Sump plugs and washers of 12 mm and larger fall into a drain bowl with the hot oil, and must not reach the ball valve under it. The bowl's floor is flat to a radius of 42 mm, then rises at 12.7° to its wall at about 200 mm. The outlet is a 24 mm hole in the middle, flush with the flat. The part has to come out for cleaning without tools, and must not slow the drain. Oil is at up to 80 °C; the yearly number is 3,000.

The sloping floor can carry a loose disc, so no fixing is needed. I make it 160 mm across: its edge rests on the slope at 80 mm radius and holds it 8 mm above the flat. Oil can then reach the outlet from every hole, even with a plug lying on top.

The holes are 8 mm, well under the smallest 12 mm washer. There are 37, one in the middle and rings of 6, 12 and 18 at a 20 mm pitch. Together they open 1,860 mm², four times the outlet's 452 mm².

DC01 sheet of 1.5 mm is cut by laser in one operation, then tumbled, because bare hands lift it out, and zinc plated. One small cost of the flat disc is that oil must climb its 1.5 mm edge, so under 3 ml stays around it.

CAD program (OpenSCAD, mm):

```openscad
// Strainer. Lies in the floor's cone, clear above the outlet, and catches sump plugs and washers

$fn = 96;

strainer_d = 160;
strainer_t = 1.5;
strainer_hole = 8;
strainer_pitch = 20;

module strainer() {
    linear_extrude(strainer_t)
        difference() {
            circle(d = strainer_d, $fn = 360);
            circle(d = strainer_hole);
            for (ring = [1 : 3], i = [0 : 6 * ring - 1])
                rotate(i * 360 / (6 * ring))
                    translate([ring * strainer_pitch, 0])
                        circle(d = strainer_hole);
        }
}

strainer();
```
